One piece must end the forearm of a cord-worked arm and carry two hands. Datum: wrist pin's centre, x toward the fingers, y to the back, z along the pin.

- Forearm: eight-sided tube ending 30 mm behind the pin, its axis 15° off x, rising toward +z as it runs back, 59 mm across flats inside.
- Main hand: on a 3 × 58 mm pin, with a barrel of 19 mm radius (12 mm at z = ±23) and stop faces at ±55°. Behind x = -3.9 the barrel is open over z = ±12, save for a cord drum of 8 mm radius and the spring's other hook at (-5, 11, 7). It swings 45° to the front.
- Second hand: 3 mm pin at x = -4, y = -41, in a slot 14.8 mm high around z = -17. Its back, 9.5 mm off the pin's axis, rests open at 107° on a 10 × 3 mm rubber foot, 20 mm from its pin, and can strike it with 100 N.
- Return spring: 5 N, hooked at (-45, 11, 7).
- Cord: 2 mm, 20 N, in a 4 mm tube, passing at y = 9, z = -5.

Glossy black, ten a year.

So many features at odd angles, ten times a year, call for printed PA12 powder, painted black with seats and bores masked. The body is a 1 mm shell on a 12 mm spigot, thickened to 2 mm in front, where the second hand's bracket sinks in.

The bracket is 14 mm thick, 0.4 mm clear on each side of the hand's slot, and runs back to about 7 mm short of the spigot. Its stop arm takes the blow: 100 N at 8 mm from the most stressed section, 14 × 4.6 mm, gives about 16 MPa. A 10 mm radius keeps the peak at the corner down.

A notch from 55° to -100° leaves the main hand its 45°, and its two faces are the stops. The wrist pin stands on a shoulder, is glued at the top, and can be punched out through a 2 mm hole.

A bar across the spigot carries the cord tube's seat, with a funnel to find the tube. A headed post holds the spring.

CAD program (CadQuery, mm):

```python
"""Wrist block.

The origin is the wrist pin's centre, but x runs along the forearm; lift turns the brief's axes into place, 15° about y.
The black hand is the main one, the white hand the second, and the liner is the cord's tube.
"""

import math
import cadquery as cq

FORE_LENGTH = 230
HAND_LIFT = 15
WHITE_OPEN = 107
WRIST_RANGE = (0, 45)
CARD = 1
WALL = 1
GLUE_GAP, PLAY, LEAD_IN = 0.1, 0.4, 0.5
OVER = 300  # a cut that goes through everything
LINER_D = 4
FACETS = 8
SPIGOT = 12
FORE_END, FORE_HALF, FORE_FOLD = 200, 30.5, 26  # where the eight-sided card tube ends, its half width there, and the radius of its folds
LINER_SHOULDER = 3
WRIST_ROWS = [(FORE_END - FORE_LENGTH, 31.2, 31.3), (-15, 28.5, 30.7), (0, 24, 30.1), (24, 19, 29.2)]  # x, half depth, half height
HEEL_R = 19
HEEL_END_R = 12
HEEL_HALF = 23
HEEL_WEDGE = 55
HEEL_GAP = 0.6
LUG_R = 7
STOP_LIP = 5
FRONT_LIP = 15
PIN_D = 3
PIN_LENGTH = 58
PIN_GLUE_HOLE = 3.3
PUSH_HOLE = 2
CORD_OFFSET = 9
NOZZLE_X = -10
FUNNEL_X = -54
FUNNEL_D = 8
FUNNEL_LONG = 4
BAR_THICK = 3
BLOCK_HOOK = (-45, 11)
HOOK_Z = 7
HOOK_D = 3.5
HOOK_LIP = 0.6
WHITE_PIN = (-4, -41)
BRACKET_Z = -17
BRACKET_THICK = 14
EYE_R = 6
BRACKET_FOOT = [(-6, -28), (-7, 0), (-20, 0), (-30, -12), (-21, -33)]  # it sinks into the shell over its whole height, and runs back toward the spigot
BRACKET_KNEE, KNEE_X = [(-31, -10), (-20, -10), (-25, 0)], (-19, -9)  # from the bracket's top up the shell
FRONT_WALL = 2  # the shell thickens toward the bracket
BUMPER_X = 20
BUMPER_D = 10
BUMPER_HIGH = 3
STOP_ARM_TIP = 2
STOP_ARM_ROOT = 8
STOP_ARM_BLEND = 10  # the arm's root takes the white hand's blow when the cord is let go
PALM_EYE = (51, -5)
EYE_D = 3
BACK_SEAT = 9.5


def lift(part):
    """Turn a part from the black hand's axes into the forearm's."""
    return part.rotate((0, 0, 0), (0, 1, 0), -HAND_LIFT)


def octagon(half):
    """The corners of the card tube's section, which has a flat on each axis."""
    radius = half / math.cos(math.pi / FACETS)
    angles = [math.pi * (2 * i + 1) / FACETS for i in range(FACETS)]
    return [(radius * math.cos(angle), radius * math.sin(angle)) for angle in angles]


def sector(radius, start, end):
    """A wedge about the wrist pin, higher than the block."""
    first, middle, last = [
        (radius * math.cos(math.radians(angle)), radius * math.sin(math.radians(angle)))
        for angle in (start, (start + end) / 2, end)
    ]
    return (
        cq.Workplane("XY")
        .moveTo(0, 0)
        .lineTo(*first)
        .threePointArc(middle, last)
        .close()
        .extrude(2 * HEEL_HALF, both=True)
    )


def bore(diameter, long, origin):
    """A hole along z from its origin, with a lead-in at each mouth."""
    radius = diameter / 2
    return (
        cq.Workplane("XZ", origin=origin)
        .polyline([(0, 0), (radius + LEAD_IN, 0), (radius, LEAD_IN), (radius, long - LEAD_IN), (radius + LEAD_IN, long), (0, long)])
        .close()
        .revolve(360, (0, 0, 0), (0, 1, 0))
    )


def liner_seat(long):
    """A socket along the cord's line for the liner's end, and the cord's hole through the shoulder on which it bears."""
    radius = (LINER_D + PLAY) / 2
    end = long + LINER_SHOULDER
    return (
        cq.Workplane("XY", origin=(FUNNEL_X, CORD_OFFSET, PALM_EYE[1]))
        .polyline([
            (0, 0), (0, radius + LEAD_IN), (LEAD_IN, radius), (long, radius),
            (long, EYE_D / 2), (end - WALL, EYE_D / 2), (end, EYE_D / 2 + LEAD_IN), (end, 0),
        ])
        .close()
        .revolve(360, (0, 0, 0), (1, 0, 0))
    )


def funnel(mouth, throat):
    return cq.Workplane(
        obj=cq.Solid.makeCone(
            mouth / 2, throat / 2, FUNNEL_LONG,
            cq.Vector(FUNNEL_X, CORD_OFFSET, PALM_EYE[1]), cq.Vector(1, 0, 0),
        )
    )


def heel(grow=0):
    """The barrel on which the black hand turns."""
    end_r, half = HEEL_END_R + grow, HEEL_HALF + grow
    return (
        cq.Workplane("XZ")
        .moveTo(-end_r, half)
        .threePointArc((-HEEL_R - grow, 0), (-end_r, -half))
        .lineTo(0, -half)
        .lineTo(0, half)
        .close()
        .revolve(360, (0, 0, 0), (0, 1, 0))
    )


def spring_post(long):
    """A post with a head for a loop of the return spring, which lies at HOOK_Z."""
    radius = HOOK_D / 2
    return (
        cq.Workplane("XZ", origin=(*BLOCK_HOOK, HOOK_Z))
        .polyline([(0, -long), (radius, -long), (radius, WALL), (radius + HOOK_LIP, WALL), (radius, WALL + radius), (0, WALL + radius)])
        .close()
        .revolve(360, (0, 0, 0), (0, 1, 0))
    )


def wrist_body(wall, more=0):
    """The wrist's outside, or the room inside a wall that is thicker by more at the front."""
    rows = [
        cq.Workplane("YZ", origin=(x + wall * (x == WRIST_ROWS[0][0]), more / 2, 0))
        .ellipse(deep - wall - more / 2, high - wall)
        .val()
        for x, deep, high in WRIST_ROWS
    ]
    return cq.Workplane(obj=cq.Solid.makeLoft(rows, False))


root = FORE_END - FORE_LENGTH
spigot_half = FORE_HALF - CARD - GLUE_GAP
inside = spigot_half - WALL
front, back = -HEEL_WEDGE - WRIST_RANGE[1], root - SPIGOT + WALL
stop = -BACK_SEAT - BUMPER_HIGH

heel_wall = (
    cq.Workplane("XY")
    .circle(HEEL_END_R)
    .extrude(2 * HEEL_HALF, both=True)
    .union(sector(3 * HEEL_R, front - FRONT_LIP, HEEL_WEDGE + STOP_LIP))
)
room = (
    wrist_body(WALL, FRONT_WALL - WALL)
    .cut(lift(heel_wall))
    .union(cq.Workplane("YZ", origin=(root, 0, 0)).circle(inside).extrude(2 * WALL))
)

knee = (
    cq.Workplane("YZ", origin=(KNEE_X[0], 0, 0))
    .polyline(BRACKET_KNEE)
    .close()
    .extrude(KNEE_X[1] - KNEE_X[0])
)
foot = (
    cq.Workplane("XY", origin=(0, 0, BRACKET_Z))
    .polyline([*BRACKET_FOOT, (WHITE_PIN[0] - 2 * EYE_R, WHITE_PIN[1]), WHITE_PIN, (WHITE_PIN[0], WHITE_PIN[1] + EYE_R)])
    .close()
    .extrude(BRACKET_THICK / 2, both=True)
)
eye = (
    cq.Workplane("XY", origin=(*WHITE_PIN, BRACKET_Z))
    .circle(EYE_R)
    .extrude(BRACKET_THICK / 2, both=True)
)
tip = BUMPER_X + BUMPER_D / 2 + WALL  # the arm that carries the white hand's bumper
arm = (
    cq.Workplane("XY")
    .polyline([(0, 0), (-EYE_R, 0), (-EYE_R, stop - STOP_ARM_ROOT), (tip, stop - STOP_ARM_TIP), (tip, stop), (EYE_R, stop)])
    .close()
    .extrude(BRACKET_THICK / 2, both=True)
    .edges("|Z")
    .edges(cq.selectors.NearestToPointSelector((EYE_R, stop, 0)))
    .fillet(STOP_ARM_BLEND)
    .rotate((0, 0, 0), (0, 0, 1), -WHITE_OPEN)
    .translate((*WHITE_PIN, BRACKET_Z))
)
bracket = foot.union(eye).union(arm).union(knee)

# the faces of this notch are the wrist's two stops
notch = (
    sector(HEEL_R + HEEL_END_R, front, HEEL_WEDGE)
    .union(sector(3 * HEEL_R, -HEEL_WEDGE, HEEL_WEDGE))
    .cut(cq.Workplane("XY").circle(LUG_R).extrude(2 * HEEL_HALF, both=True))
)

# a ring that is glued into the end of the card tube
spigot = (
    cq.Workplane("YZ", origin=(root + WALL, 0, 0))
    .polyline(octagon(spigot_half))
    .close()
    .extrude(-SPIGOT - WALL)
    .edges("|X")
    .fillet(FORE_FOLD - CARD - GLUE_GAP)
    .faces("<X")
    .edges()
    .chamfer(LEAD_IN)
    .cut(cq.Workplane("YZ", origin=(root + WALL, 0, 0)).circle(inside).extrude(-SPIGOT - WALL))
)

# a bar across the spigot carries the liner's guide
slope = math.radians(HAND_LIFT)
bar_z = PALM_EYE[1] / math.cos(slope) + (back + BAR_THICK) * math.tan(slope)
bar = (
    cq.Workplane("YZ", origin=(back, 0, bar_z))
    .rect(OVER, BAR_THICK)
    .extrude(2 * BAR_THICK)
    .intersect(cq.Workplane("YZ", origin=(back, 0, 0)).circle(inside + WALL / 2).extrude(2 * BAR_THICK))
)
guide = (
    cq.Workplane("YZ", origin=(NOZZLE_X, CORD_OFFSET, PALM_EYE[1]))
    .circle((LINER_D + PLAY) / 2 + WALL)
    .extrude(FUNNEL_X - NOZZLE_X)
)

# the pin stands on this shoulder with a drop of glue at its top, and is punched out from below
pin_hole = cq.Workplane("XY", origin=(0, 0, -PIN_LENGTH / 2)).circle(PIN_GLUE_HOLE / 2).extrude(OVER)
push_hole = cq.Workplane("XY").circle(PUSH_HOLE / 2).extrude(-OVER)

block = (
    wrist_body(0)
    .union(lift(bracket))
    .cut(room)
    .cut(lift(heel(HEEL_GAP)))
    .cut(lift(notch))
    .union(spigot)
    .union(bar)
    .union(lift(guide))
    .union(lift(funnel(FUNNEL_D + 2 * WALL, LINER_D + 2 * WALL)))
    .union(lift(spring_post(HOOK_Z - PALM_EYE[1])))
    .cut(lift(liner_seat(NOZZLE_X - LINER_SHOULDER - FUNNEL_X)))
    .cut(lift(funnel(FUNNEL_D, LINER_D)))
    .cut(lift(pin_hole))
    .cut(lift(push_hole))
    .cut(lift(bore(PIN_D + PLAY, BRACKET_THICK, (*WHITE_PIN, BRACKET_Z - BRACKET_THICK / 2))))
)

result = block
```
